A crossed roller bearing, 70 × 100 × 13, carries the link on a robot's shoulder joint. Its outer ring sits in a carrier and needs clamping from the output side. The same part must hold the joint's output seal.

Datum: the bearing's output face. From there the carrier offers an internal thread M102×1 and ends 5 mm further out; a turning face passes at 5.5 mm. The bearing's outer ring can be pressed between Ø88 and Ø100. The seal is 80 × 90 × 4, its outside 0.2 mm over size, and runs on a Ø80 collar. Nothing may stand out past the carrier's end.

The bearing sees 350 N m of tilt at peak. Coolant mist outside, grease inside. It must come off again for service. Make 400 a year.

The part has 5 mm of length in which to clamp, seal and take a spanner, so a threaded ring does all three. It is turned from 7075 tube, because the fine thread is short: about 3.8 mm between its chamfers.

The tilt presses on half the ring with roughly 2 × 350 / (π × 0.047) = 4.7 kN. Spread over half of a 102 mm thread, that is about 30 N per mm. Removable threadlocker keeps the ring from working loose as the tilt changes, and shuts the thread to coolant mist.

The seal's pocket is Ø90 and 4 mm deep. The remaining 1 mm is a lip with an 88 mm bore: it backs the seal, and bears only on the bearing's outer ring.

Four slots, 3.2 mm wide and 1.2 mm deep, cross the outer face for a peg spanner. They need no height beyond the carrier's end.

The model, in build123d:

```python
"""Large lock ring. Clamps the outer ring and holds the output seal. The bearing's output face lies at z = 65, and z runs outward."""

from build123d import *

class Sizes:
    """A named set of sizes."""

    def __init__(self, **sizes):
        vars(self).update(sizes)


GAP = 0.5  # between faces that turn on each other
MOUNT_PLAY = 0.1
CORD, CORD_GROOVE = 1.5, 1.2  # O-ring section, and the depth of its groove
CRUSH_CENTRE = 0.6
BAND_SEAT = 1.2
BOSS_RECESS = 1.5  # centres the flexspline
LOCK, LIP_SEAL = 5, 4  # widths of the lock ring and of the seal in it
NOSE_SHOULDER = 2.5  # behind the crossed roller bearing
OUTPUT_PILOT = 2.5
CAN_RELIEF = 0.4  # a motor can is so much thinner behind its pilot
REAR_BEARING = (17, 26, 5)  # 6803
BUSH = Sizes(throat=7.6, d=13, length=3, seat=2, flare=2.4)  # keeps the bus off each end of the cable tube
BRAKE = Sizes(seat=20, flats=17.5, bore=23, pilot=30, plate=1.5, disc=2, lift=0.1, room=2, rim=7, lead_hole=4.5)
CARRIER = 4
CARRIER_SPIGOT = 1.5
READ_GAP = 1.3  # disc to board; its reader takes up 0.9
MOTOR_HUB = Sizes(d=21, nose=19.5, bore=13.4, length=9.7, bearing=3.2)
OUTPUT_HUB = Sizes(d=21, length=8.5, sleeve=11.5, screw=(3, 5), screw_z=4, screw_angle=55)
BOARD = Sizes(bore=13, thick=2, posts=47, post_angles=(-30, 30, 150, 210), boss=7, bridge=19.3)
LARGE_DRIVE = Sizes(name="Large drive board", d=92, motor_notch=(140, 35, 14), brake_notch=(180, 32, 6), ties=[(26.5, 25), (34.5, 25)], clip_in=None, clip_out=(150, 290),
                    bus_in=(34, -4), bus_out=(9, -27), motor=(5, 33.5), brake=(-33, -20), motor_plug="MR60", fuse=None)


def joint_size(**sizes):
    """The catalogue sizes of a joint's parts, and the stations along its axis that follow from them."""
    s = Sizes(**sizes)
    s.ratio = s.gear[1] + 1  # flexspline held, circular spline turning
    s.hub_z = s.gear_length - BOSS_RECESS
    s.spline_z = s.hub_z - s.spline_w
    s.race_z = s.hub_z + s.plate + GAP + NOSE_SHOULDER
    s.face_z = s.race_z + s.race[2]
    s.floor_z = s.face_z - OUTPUT_PILOT - GAP
    s.heel_z, s.nose_z = s.race_z - NOSE_SHOULDER, s.face_z + LOCK
    s.link_z = s.nose_z + GAP
    s.front_z = s.hub_z + GAP
    s.tip_z = s.front_z + s.front_bearing[2]
    s.stator_z = -s.bulkhead - 1 - s.winding
    s.stack_z = s.stator_z - s.stack
    s.spool_z = s.stack_z - 3.5
    s.brake_z = s.stack_z - s.winding - BRAKE.room
    s.carrier_z = s.brake_z - s.brake.length
    s.boss_z = s.carrier_z + s.brake.nest
    s.rear_z = s.boss_z - REAR_BEARING[2]
    s.end_z = s.carrier_z - CARRIER_SPIGOT
    s.back_z = s.carrier_z - CARRIER
    s.board_z = s.rear_z - MOTOR_HUB.length - READ_GAP
    s.disc_z = s.board_z - BOARD.thick - READ_GAP
    s.tube_z = s.disc_z - OUTPUT_HUB.length + BUSH.seat
    s.tube_length = s.floor_z - BUSH.seat - s.tube_z
    s.room, s.thread, s.lock_thread = s.spline_d + 1.4, s.spline_d + 3, s.race[1] + 2
    s.spigot, s.ring_d, s.tail = s.d - 2 * s.skirt_wall, s.d - 2 * BAND_SEAT, s.can - CAN_RELIEF
    s.ring_angles = [(k + 0.5) * 360 / s.ring[0] for k in range(s.ring[0])]
    s.nose_groove, s.skirt_seal = s.thread + 0.5 - 2 * CORD_GROOVE, s.spigot - 2 * CRUSH_CENTRE - CORD
    return s


LARGE = joint_size(  # J1 and J2
    name="Large", d=118, waist=(0.5, 50.5), seat=8, skirt=17.5, skirt_wall=5.5, play=MOUNT_PLAY, ring=(12, 5, 12),
    gear=(32, 120), spline_d=110, spline_w=14, pitch_d=81.3, gear_length=44, well=(84, 6), boss=(26, 52, 7), cup_bolts=(12, 41, 6, 16), spline_bolts=(12, 100, 5, 20),
    motor_d=85, stack=23, winding=5.5, gap_d=63, rotor_bore=51, leads_at=39.8, lead_pitch=3.2, can=96, bulkhead=11,
    shaft=25, flats=22, shaft_seal=(25, 32, 4), front_bearing=(20, 32, 7), race=(70, 100, 13), static_kn=27.7, collar=80, seal_d=90, plate=6.5,
    output=(16, 61, 5, 25), pilot=52, web=8, drive=LARGE_DRIVE, clock=15, brake=Sizes(d=76, length=17, nest=8.5, torque=3.2),
    gear_torque=(281, 459), motor_torque=2.4, amps=26, rpm=4600, rated=200, peak=335,
    grams=Sizes(spline=445, cup=178, plug=267, stack=291, winding=174, rotor=191, race=350, brake=370, lining=30))
DOWN = (Align.CENTER, Align.CENTER, Align.MAX)


def outline(*corners):
    """Half the section of a turned shape. A corner is (diameter, z); a third number is its chamfer or, if negative, its radius."""
    with BuildSketch(Plane.XZ) as section:
        with BuildLine():
            Polyline([(d / 2, z) for d, z, *_ in corners], close=True)
        make_face()
        for d, z, edge in (c for c in corners if len(c) == 3):
            corner = section.vertices().sort_by_distance((d / 2, z))[0]
            if edge > 0:
                chamfer(corner, edge)
            else:
                fillet(corner, -edge)
    return section.sketch


LOCK_SLOT = (3.2, 1.2)  # four slots for a peg spanner
s = LARGE

with BuildPart() as lock:
    revolve(outline((s.seal_d - 2, s.face_z), (s.lock_thread, s.face_z, 0.6), (s.lock_thread, s.nose_z, 0.6), (s.seal_d, s.nose_z, 0.3),
                    (s.seal_d, s.nose_z - LIP_SEAL), (s.seal_d - 2, s.nose_z - LIP_SEAL)), Axis.Z)
    with Locations((0, 0, s.nose_z)), PolarLocations(s.lock_thread / 2, 4):
        Box(s.lock_thread - s.seal_d + 2, *LOCK_SLOT, align=DOWN, mode=Mode.SUBTRACT)

result = lock.part
```
